A coil of up to 10 t and 1,250 mm diameter lies on two plastic pads, and the pads need a bed. The origin is the coil's axis. Two heavy cheeks stand 814 mm apart, square to the axis's direction, and carry the bed at its ends. Toward the column you have 620 mm, toward the tip 245 mm, and below the axis 759 mm; a lower plate closes the cradle there and joins the bed's two edges.

Each pad is 780 mm long, 90 wide and 20 thick, and is held by four M10 screws 230 mm apart. The vehicle can brake with 0.75 m/s² across the coil's axis, and the coil must not roll out. It should touch nothing but the pads. Scale and oil drip on everything. We build 12 a year.

The coil must stay put at 0.75 m/s², or 0.08 g. Two flats that slope 15 degrees toward each other hold it up to tan 15° = 0.27 g, over three times as much. They meet 668 mm below the axis, which leaves the 20 mm for the pads.

Toward the column a second bend steepens the plate to 30 degrees. It rises there to the cradle's back and stays 28 mm clear of the coil.

At rest each pad carries 98 / (2 cos 15°) = 51 kN. Braking adds 7.5 / (2 sin 15°) = 14 kN to one of them, which makes 65 kN, or 84 N per mm of length. On the longer flat, 290 mm between bends, that bends a 12 mm plate with about 243 MPa, if the bends act as its supports. S355 yields at 355 MPa and takes it.

The plate is 814 mm wide, to fit between the cheeks, with 25 mm inside bend radii. Eight M10 threads hold the pads, in rows 30 mm beside the line on which the coil rests, so the screws stay out of the load. Laser-cut, bent, drilled and tapped.

The cheeks stand 33 mm above the bed's lowest line, so without a drain about 3 litres of oil and scale would gather between the pads and slop over when the vehicle brakes. The plate therefore has a 43 mm hole on that line, 100 mm from one cheek, drilled after bending because it lies across the bend. The lower plate's designer is asked for a 43 mm hole straight beneath it. A 42.4 mm tube, 89 mm long and welded into both plates, drains the bed and keeps the hollow closed. It ends flush with the lower plate's underside and 3 mm below the bed's lowest line, so that the upper weld doesn't dam the oil.

The part in build123d (millimetres):

```python
"""Cradle skin.

x points to the tip, y up, and z along the coil's axis from one cheek's inner face. The origin lies 765 below that axis.
"""

import math
from build123d import *

SIDES = (-1, 1)
CARRIAGE_WIDE = 510
ARM_T = 90
SHIM = (200, 460, 2)
FORK_IN = CARRIAGE_WIDE + 2 * SHIM[2]
BOSS_T = 60
REACH, COIL_Z, COIL = 1310, 1465, (1250, 305, 880)
CRADLE_Z = 700
CRADLE_TIP = 1555
CRADLE_IN = FORK_IN + 2 * (ARM_T + BOSS_T)
CRADLE_BACK, SKIN_T, SKIN_BEND_R, SKIN_INSET = 690, 12, 25, 6
SADDLE_ANGLE, SKIN_ANGLE, SKIN_KNEE = 15, 30, 1030
PAD = (780, 90, 20)
PAD_SHIFT = -10
PAD_SCREW_STEP = 230
DRAIN_D, DRAIN_Z = 43, 100  # for a 42.4 tube, welded in; from the cheek
HIGH = (Align.CENTER, Align.CENTER, Align.MAX)
PZ = (0, 0, 1)


def bore(places, d, depth):
    with Locations(*places):
        Cylinder(d / 2, depth, align=HIGH, mode=Mode.SUBTRACT)


def bent_section(line, thickness, radius):
    """The section of a bent plate from its middle line and inner bend radius."""
    line = [Vector(p) for p in line]
    ways = [(b - a).normalized() for a, b in zip(line, line[1:])]
    faces = []
    for side in SIDES:
        normals = [Vector(-w.Y, w.X) * side * thickness / 2 for w in ways]
        edges, start = [], line[0] + normals[0]
        for corner, a, b, na, nb in zip(line[1:], ways, ways[1:], normals, normals[1:]):
            back = (radius + thickness / 2) * math.tan(math.radians(a.get_angle(b)) / 2)
            first, last = corner - a * back + na, corner + b * back + nb
            edges += [Edge.make_line(start, first), Edge.make_tangent_arc(first, a, last)]
            start = last
        faces.append((line[0] + normals[0], [*edges, Edge.make_line(start, line[-1] + normals[-1])], line[-1] + normals[-1]))
    (a0, one, a1), (b0, other, b1) = faces
    return Face(Wire([*one, Edge.make_line(a1, b1), *other[::-1], Edge.make_line(b0, a0)]))


def inside(line, by):
    """The line moved to its left."""
    line = [Vector(p) for p in line]
    normals = [Vector(a.Y - b.Y, b.X - a.X).normalized() for a, b in zip(line, line[1:])]
    return [tuple(p + (m + n) * (by / (1 + m.dot(n))))[:2] for p, m, n in zip(line, normals[:1] + normals, normals + normals[-1:])]


SADDLE = math.tan(math.radians(SADDLE_ANGLE))
SADDLE_Z = COIL_Z - (COIL[0] / 2 + PAD[2]) / math.cos(math.radians(SADDLE_ANGLE))  # the skin's lowest line
SKIN_ENDS = (CRADLE_BACK + SKIN_T + 6, CRADLE_TIP - SKIN_INSET - SKIN_T - 3)
SKIN_KNEE_Z = SADDLE_Z + (REACH - SKIN_KNEE) * SADDLE
SKIN_FACE = [(SKIN_ENDS[0], SKIN_KNEE_Z + (SKIN_KNEE - SKIN_ENDS[0]) * math.tan(math.radians(SKIN_ANGLE))), (SKIN_KNEE, SKIN_KNEE_Z),
             (REACH, SADDLE_Z), (SKIN_ENDS[1], SADDLE_Z + (SKIN_ENDS[1] - REACH) * SADDLE)]
SKIN_LINE = inside([(y - REACH, z - CRADLE_Z) for y, z in SKIN_FACE], -SKIN_T / 2)
PAD_RUN = (COIL[0] / 2 + PAD[2]) * SADDLE + PAD_SHIFT  # from the lowest line to a pad's middle
PAD_HOLES = [((k - 1.5) * PAD_SCREW_STEP, -20) for k in range(4)]  # beside the line on which the coil lies


def pad_place(side):
    """In the skin's coordinates; the pad's y points up the slope."""
    slope = Vector(side, SADDLE).normalized()
    normal = Vector(-side * SADDLE, 1).normalized()
    return Location(Plane(Vector(0, SADDLE_Z - CRADLE_Z, CRADLE_IN / 2) + slope * PAD_RUN, x_dir=slope.cross(normal), z_dir=normal))


with BuildPart() as skin:
    extrude(bent_section(SKIN_LINE, SKIN_T, SKIN_BEND_R), amount=CRADLE_IN, dir=PZ)
    bore([pad_place(s) * Pos(p) for s in SIDES for p in PAD_HOLES], 10, SKIN_T)
    drain = Plane((0, SADDLE_Z - CRADLE_Z + SKIN_T, DRAIN_Z), x_dir=(1, 0, 0), z_dir=(0, 1, 0))  # upright, on the lowest line
    bore([Location(drain)], DRAIN_D, 3 * SKIN_T)

result = skin.part
```
